Close the open end of a small water pipe for good. The pipe rinses a window inside a blasting cabinet.

- Pipe: stainless 304, 8 mm outside, 6 mm bore, cut square. The last outlet hole is 85 mm from the end.
- Pressure: 3 bar of mains water, switched on and off daily.
- Surroundings: abrasive mist, and a rubber-gloved hand that may brush past.
- Nothing may stand out beyond the pipe's outside diameter.
- It is never opened again.
- Quantity: 50 a year.

The water pushes with only 0.3 N/mm² x 28.3 mm² = 8.5 N, so tightness matters and strength doesn't. A weld round the end settles that for good, and it calls for the pipe's own material, stainless 304.

A spigot 5.9 mm across and 6 mm long centres the plug in the 6 mm bore while it is welded. It stays far short of the last outlet hole. The head is 8 mm across, flush with the pipe, and 2 mm thick, which gives the weld an edge to melt on both sides of the joint.

It is turned from bar and parted off in one chucking. At 50 a year nothing more is worth setting up.

Left square, the head's outer rim would be sharp and could nick a passing glove. So that rim has a chamfer of 0.5 mm, turned in the same chucking just before parting off. It leaves 1.5 mm of full diameter for the weld.

The model, in build123d:

```python
"""Spray plug."""

from build123d import *

def outline(*points):
    """A closed outline through the points; a third number rounds that corner."""
    face = Face(Wire.make_polygon([(*p[:2], 0) for p in points]))
    face = face if face.normal_at().Z > 0 else Face(Wire.make_polygon([(*p[:2], 0) for p in points[::-1]]))
    for x, y, radius in [p for p in points if len(p) == 3]:
        face = face.fillet_2d(radius, face.vertices().sort_by_distance((x, y, 0))[:1])
    return Sketch([face])


def half_section(*points):
    """An outline of (radius, height), to be turned about z."""
    return Plane.XZ * outline(*points)


with BuildPart() as part:
    revolve(half_section((0, -2), (3.5, -2), (4, -1.5), (4, 0), (2.95, 0), (2.95, 6), (0, 6)), Axis.Z)  # the chamfer spares a passing glove

result = part.part
```
